An underwater vacuum rolls on two of these over pool floors and gritty steps, at up to 0.3 m/s. Each turns on a fixed 4 mm stainless pin, between a shoulder and the pin's head 10.6 mm apart, and runs in a slot 12 mm wide. With the handle at its working slope, the vacuum's nose reaches 13.1 mm from the pin's axis toward the floor and must not touch. One wheel may carry 50 N. There is no grease, and chlorinated water reaches everything. The need is 100,000 a year.

Acetal slides on stainless steel with only water between them, so the wheel needs no bush, bearing or seal. At 50 N the bore sees 50 / (4 × 10) = 1.3 MPa, which is light.

The diameter is 29 mm. Its 14.5 mm radius lifts the nose 1.4 mm clear of the floor. The hub is 10 mm wide, leaving 0.6 mm of end play, and the rim is 9 mm, so only the hub rubs on the shoulders.

It is injection moulded, parted in its middle plane. A 2 mm web joins a hub and rim of about 2 and 2.5 mm, even enough to cool without sinking. The bore runs from 4.2 to 4.4 mm with the core pin's draft, loose enough for water to flush grit out. The rim's edges are rounded.

The model, in CadQuery:

```python
"""Wheel."""

import math
import cadquery as cq

RIB_DRAFT = 0.6
WHEEL_D = 29
WHEEL_W = 10
AXLE_D = 4


def tan(degrees):
    return math.tan(math.radians(degrees))


def flipped(corners):
    """The other half of a symmetric outline."""
    return [(u, -v) for u, v in corners[::-1]]


r, w, bore = WHEEL_D / 2, WHEEL_W / 2, AXLE_D / 2 + 0.1
half = [(bore + 0.4, w), (4, w), (4.1, 1), (r - 2.5, 1), (r - 2.4, w - 0.5), (r - 0.1, w - 0.5)]
wheel = (
    cq.Workplane("XZ")
    .polyline([(bore, w - 0.4), *half, (r, 0), *flipped(half), (bore + WHEEL_W * tan(RIB_DRAFT), 0.3 - w)])
    .close()
    .revolve(360, (0, 0, 0), (0, 1, 0))
)
wheel = wheel.edges("%CIRCLE").filter(lambda e: abs(abs(e.Center().z) - 1) < 1e-3).fillet(0.6)
wheel = wheel.edges("%CIRCLE").filter(lambda e: abs(e.radius() - (r - 0.1)) < 1e-3).fillet(1.5)

result = wheel
```
